- Lower half of a robot's round coffee tray, 355 mm across: carries the scale and catches spills. 15 a year.
- Datum: robot's axis and floor; the front is -y.
- Four 12 mm tubes at x ±156, y ±39 end in flanges at z 486, with M10 studs 11 mm higher and a 16 × 1 mm shim each side of what they clamp.
- Bar load cell, 12.7 mm square: underside z 486, fixed end at y 67.5 with M5 threads at y 47.5 and 62.5, loaded end over y 0. Safe to 74 N.
- It alone carries the cup plate, whose wells have undersides at z 489 over (±54, ±54).
- The tray top meets it at z 497, with threads at radius 164, 35 and 145° either side of the front. Its diameter may differ by 0.9 mm.
- Circuit board 36 × 64 mm at x 120, holes 28 × 56 mm apart, to stay dry.
- A hand may press 150 N on any well.
- Holds 1.5 l of coffee, emptied without tools.

150 N could ruin a cell that is safe to 74 N, so the bowl must catch the plate first. Five 12 mm posts, one under the cell's loaded end and one under each well, take inserts for M5 set screws. Those are adjusted from below, which removes print scatter from the small gaps. A spine 8 mm wide and two ties join the posts to the ribs that lead to the tubes.

All this is one PA12 powder print, made on edge and sealed with clear paint.

The 3 mm floor falls 6 mm to a 14 mm spout in the middle, for a stopper pulled by hand. Notches under the ribs let coffee through. Below the posts' tops at z 484 there is room for about 1.6 l. The board stands at that height inside a wall up to z 496.

The cell's end lies in a 4 mm deep pocket with crush ribs, so it cannot be tightened askew. Slots for the top's screws are 1 mm longer than wide and point at the axis, which absorbs the difference in diameter.

CAD program (CadQuery, mm):

```python
"""Tray bowl. A closed basin: it holds 1.5 l, a full load of drinks, below the load cell and the tray board."""

import math
import cadquery as cq

SLOT_TRAVEL = 1  # two sintered shells differ by up to 0.9 across, so what joins them sits in radial slots
DRUM_R, SHELL = 177.5, 3
SEAM_BREAK = 0.6
LIP, LIP_PLAY = 3, 0.5
TUBE_X, TUBE_Y, TUBE_D = 156, 39, 12
TUBE_L = 260
TUBE_Z = 224
PLUG_FLANGE = 2
PLUG_THREAD = 10
SOCKET_D, SOCKET_PLAY, SOCKET_FLOOR = 22, 0.3, 4
TRAY_Z = 458
TRAY_SEAM_Z = 497
TRAY_SCREW_R, TRAY_SCREWS = 164, (35, 145)
CUP_PITCH = 108
BOWL_FALL, DRAIN_D, DRAIN_Z, LIMBER = 6, 14, TRAY_Z - 5, (12, 8)  # the bowl's floor falls to a plugged spout, through notches in the ribs
CELL, CELL_Z, CELL_LOADED, CELL_FIXED = (12.7, 80), 486, (-7.5, 7.5), (47.5, 62.5)
CELL_SEAT, CELL_DEPTH, CELL_PLAY, CELL_PINCH, CELL_LEAD = 26, 4, 0.3, 0.02, 0.7  # each end of the cell lies in a pocket with a lead-in, between crush ribs
OVERLOAD_D = 12
OVERLOAD_Z = CELL_Z - 2
SPINE_W, TIE_T = 8, 2.5  # a spine joins the middle post to the cell's seat, and a tie each side the other posts
TRAY_BOARD, TRAY_BOARD_X, TRAY_BOARD_Z, TRAY_BOARD_SCREWS = (36, 64), 120, 484, (14, 28)  # above any spill in the bowl
DAM_PLAY, DAM_T, DAM_Z = 1, 1.6, 496  # a wall keeps slops off the tray board
PILOT_SMALL = 1.7
CLEAR_M3 = 3.4
CLEAR_M5 = 5.5
INSERT_M5 = (6, 8)
SHIM_D = 16
SHIM_T = 1


def polar(radius, bearing):
    return radius * math.sin(math.radians(bearing)), -radius * math.cos(math.radians(bearing))


def ring_of(radius, bearings):
    """Places at these bearings, left and right."""
    return [polar(radius, side * bearing) for bearing in bearings for side in (1, -1)]


def four(x, y, centre=(0, 0)):
    return [(centre[0] + a * x, centre[1] + b * y) for a in (1, -1) for b in (1, -1)]


TUBES = four(TUBE_X, TUBE_Y)
CUPS = four(CUP_PITCH / 2, CUP_PITCH / 2)
CELL_MIDDLE = (CELL_LOADED[0] + CELL_FIXED[1]) / 2
CELL_ENDS = CELL_MIDDLE - CELL[1] / 2, CELL_MIDDLE + CELL[1] / 2
OVERLOAD_POSTS = [(0, sum(CELL_LOADED) / 2), *CUPS]


def shim_way(x, y):
    """The way that the slot for a tube's inner shim opens."""
    return cq.Vector(-math.copysign(1, x), math.copysign(1, y), 0).normalized()


def rods(d, z0, z1, places=((0, 0),)):
    return cq.Workplane("XY", origin=(0, 0, min(z0, z1))).pushPoints(places).circle(d / 2).extrude(abs(z1 - z0))


def block(xs, ys, zs):
    middle = tuple(sum(ends) / 2 for ends in (xs, ys, zs))
    return cq.Workplane("XY", origin=middle).box(*(abs(b - a) for a, b in (xs, ys, zs)))


def span(middle, half):
    return middle - half, middle + half


def lead_in(d, z, way, places=((0, 0),), size=0.5):
    """Chamfers the mouths at z of holes that run up (way 1) or down (-1) from there."""
    return cq.Workplane("XY").newObject([
        cq.Solid.makeCone(d / 2 + size, d / 2, size, cq.Vector(x, y, z), cq.Vector(0, 0, way))
        for x, y in places
    ])


def radial_slots(d, z0, z1, places):
    """Slots d wide that point at the robot's axis: they centre and clock a shell, and leave its size free."""
    return (
        cq.Workplane("XY", origin=(0, 0, z0))
        .pushPoints([cq.Location(cq.Vector(x, y, 0), cq.Vector(0, 0, 1), math.degrees(math.atan2(y, x))) for x, y in places])
        .slot2D(d + SLOT_TRAVEL, d)
        .extrude(z1 - z0)
    )


def spun(*corners):
    """A half section (r, z) revolved about the robot's axis."""
    return cq.Workplane("XZ").polyline(corners).close().revolve(360, (0, 0, 0), (0, 1, 0))


def slab(width, length, radius, z0, z1, centre=(0, 0)):
    return cq.Workplane("XY", origin=(*centre, z0)).rect(width, length).extrude(z1 - z0).edges("|Z").fillet(radius)


def lip(z):
    """Locates the shell that stands on this one"""
    inner = DRUM_R - SHELL
    face = inner - LIP_PLAY
    return spun((face - 2, z - LIP), (inner + 1, z - LIP - 3), (inner + 1, z), (face, z), (face, z + LIP - 0.6), (face - 0.6, z + LIP), (face - 2, z + LIP))


def tube_sockets(body, mouth, way, skin=SHELL):
    """Four sockets that run up (way 1) or down (-1) from mouth. Each floor is clamped between two shims, of which the inner slides in by a slot. The ribs begin behind the skin"""
    seat = (TUBE_Z + TUBE_L if way > 0 else TUBE_Z) + way * (PLUG_FLANGE + SHIM_T)
    inside, end = mouth + way * skin, seat + way * SOCKET_FLOOR
    body = body.union(rods(SOCKET_D, mouth, end, TUBES))
    bearing, radius = math.degrees(math.atan2(TUBE_X, TUBE_Y)), math.hypot(TUBE_X, TUBE_Y)
    rib = block(span(0, 5), (-radius, 1 - DRUM_R), (inside, end))
    for turn in (bearing, -bearing, 180 - bearing, bearing - 180):
        body = body.union(rib.rotate((0, 0, 0), (0, 0, 1), turn))
    for side in (1, -1):
        body = body.union(block(span(side * TUBE_X, 1.5), span(0, TUBE_Y), (inside, seat)))
    body = body.cut(rods(TUBE_D + SOCKET_PLAY, mouth, seat, TUBES))
    body = body.cut(lead_in(TUBE_D + SOCKET_PLAY, mouth, way, TUBES))
    body = body.cut(rods(PLUG_THREAD + 0.5, seat, end, TUBES))
    slot, half = (seat, seat - way * (SHIM_T + 0.5)), SHIM_D / 2 + 0.2
    body = body.cut(rods(2 * half, *slot, TUBES))
    opening = block((0, SOCKET_D / 2 + 1), span(0, half), slot).val()
    for x, y in TUBES:
        body = body.cut(cq.Workplane(obj=opening.moved(cq.Location(cq.Plane((x, y, 0), shim_way(x, y), (0, 0, 1))))))
    return body


def cell_pocket(body, z, way, end):
    """A pocket that opens up (way 1) or down (-1) from z, for the cell's end at this y. Its shoulder and four crush ribs locate and clock the cell"""
    inward, half = math.copysign(1, CELL_MIDDLE - end), CELL[0] / 2
    middle, mouth = end + inward * CELL_SEAT / 2, z + way * CELL_DEPTH
    body = body.union(slab(CELL[0] + 8, CELL_SEAT + 4, 2, *sorted((z - way * 6, mouth)), (0, middle - inward * 2)))
    body = body.cut(block(span(0, half + CELL_PLAY), (end - inward * CELL_PLAY / 2, end + inward * (CELL_SEAT + 1)), (z, mouth)))
    opening = (
        cq.Workplane(cq.Plane((0, middle, mouth), (1, 0, 0), (0, 0, -way)))
        .rect(CELL[0] + 2 * (CELL_PLAY + CELL_LEAD), CELL_SEAT + CELL_PLAY + 2 * CELL_LEAD)
        .extrude(CELL_LEAD, taper=45)
    )
    body = body.cut(opening)
    rib = spun((0, 0), (1, 0), (1, CELL_DEPTH / 2), (1 - CELL_LEAD, CELL_DEPTH), (0, CELL_DEPTH)).val()
    ribs = (
        cq.Workplane(cq.Plane((0, middle, z), (1, 0, 0), (0, 0, way)))
        .pushPoints(four(half + 1 - CELL_PINCH, CELL_SEAT / 2 - 3))
        .eachpoint(lambda loc: rib.moved(loc), True)
    )
    return body.union(ribs)


inner, floor, screws = DRUM_R - SHELL, TRAY_Z + SHELL, ring_of(TRAY_SCREW_R, TRAY_SCREWS)
posts, fixed = four(*TRAY_BOARD_SCREWS, (TRAY_BOARD_X, 0)), [(0, y) for y in CELL_FIXED]
limbers = [(side * 16, way * TUBE_Y) for side in (1, -1) for way in (1, -1)] + [(side * TUBE_X, 0) for side in (1, -1)]

bowl = (
    spun((inner, TRAY_Z), (DRUM_R, TRAY_Z), (DRUM_R, TRAY_SEAM_Z - SEAM_BREAK), (DRUM_R - SEAM_BREAK, TRAY_SEAM_Z), (inner, TRAY_SEAM_Z))
    .faces("<Z")
    .edges(cq.selectors.RadiusNthSelector(-1))
    .fillet(1)
)
bowl = bowl.union(lip(TRAY_SEAM_Z))
bowl = bowl.cut(rods(23, TRAY_SEAM_Z - LIP - 3, TRAY_SEAM_Z + LIP, TUBES))  # room for the socket wrench

# Ribs carry the load cell to the tubes
for way in (1, -1):
    bowl = bowl.union(block(span(0, TUBE_X), span(way * TUBE_Y, 1.25), (floor, floor + 24)))
bowl = bowl.union(block(span(0, 1.25), span(0, inner + 1), (floor, floor + 18)))
bowl = bowl.union(slab(CELL[0] + 8, CELL_SEAT + 4, 2, floor, CELL_Z, (0, CELL_ENDS[1] + 2 - CELL_SEAT / 2)))
bowl = cell_pocket(bowl, CELL_Z, 1, CELL_ENDS[1])
dam, board_room = [
    slab(*[size + 2 * wall for size in TRAY_BOARD], 2 + wall, floor, DAM_Z, (TRAY_BOARD_X, 0))
    for wall in (DAM_PLAY + DAM_T, DAM_PLAY)
]
bowl = bowl.union(dam).cut(board_room)
bowl = bowl.union(rods(OVERLOAD_D, floor, OVERLOAD_Z, OVERLOAD_POSTS))
bowl = bowl.union(block(span(0, SPINE_W / 2), (-TUBE_Y, CELL_FIXED[0]), (floor, OVERLOAD_Z)))
for side in (1, -1):  # ties carry the wells' posts on both ribs, and spills run under them
    bowl = bowl.union(block(span(side * CUP_PITCH / 2, TIE_T / 2), span(0, CUP_PITCH / 2), (floor + LIMBER[1], OVERLOAD_Z)))
bowl = bowl.union(rods(6, floor, TRAY_BOARD_Z, posts))
bowl = bowl.union(rods(12, floor, TRAY_SEAM_Z, screws))
bowl = bowl.cut(spun((0, TRAY_Z), (inner, TRAY_Z), (inner, TRAY_Z + BOWL_FALL + 1), (0, TRAY_Z + 1)))
bowl = tube_sockets(bowl, TRAY_Z, 1, BOWL_FALL + 1)
for x, y in limbers:
    bowl = bowl.cut(block(span(x, LIMBER[0] / 2), span(y, LIMBER[0] / 2 if y == 0 else 2), (TRAY_Z, floor + LIMBER[1] + BOWL_FALL * math.hypot(x, y) / inner)))

# A spill runs down the floor to the spout and stays there until the plug is pulled over a jug; the tray is rinsed the same way
bowl = bowl.union(spun((0, TRAY_Z), (inner + 1, TRAY_Z + BOWL_FALL), (inner + 1, floor + BOWL_FALL), (0, floor)))
bowl = bowl.cut(rods(TUBE_D + SOCKET_PLAY, TRAY_Z + 1, floor + BOWL_FALL, TUBES))
bowl = bowl.union(rods(DRAIN_D + 2 * SHELL, DRAIN_Z, floor - 1))
bowl = bowl.cut(rods(DRAIN_D, DRAIN_Z, floor + LIMBER[1]))
bowl = bowl.cut(lead_in(DRAIN_D, DRAIN_Z, 1))
bowl = bowl.cut(rods(10, TRAY_Z, CELL_Z - 6, fixed))
bowl = bowl.cut(rods(CLEAR_M5, TRAY_Z, CELL_Z, fixed))
bowl = bowl.cut(rods(PILOT_SMALL, TRAY_BOARD_Z - 6.5, TRAY_BOARD_Z, posts))
bowl = bowl.cut(rods(8, TRAY_Z, TRAY_SEAM_Z - SHELL, screws))
bowl = bowl.cut(radial_slots(CLEAR_M3, TRAY_Z, TRAY_SEAM_Z, screws))

# The overload screws are reached from below, the middle one through the spout. Their posts end above any spill
bowl = bowl.cut(rods(CLEAR_M5, TRAY_Z, OVERLOAD_Z, OVERLOAD_POSTS))
bowl = bowl.cut(rods(INSERT_M5[0], OVERLOAD_Z - INSERT_M5[1] - 2, OVERLOAD_Z, OVERLOAD_POSTS))

result = bowl
```
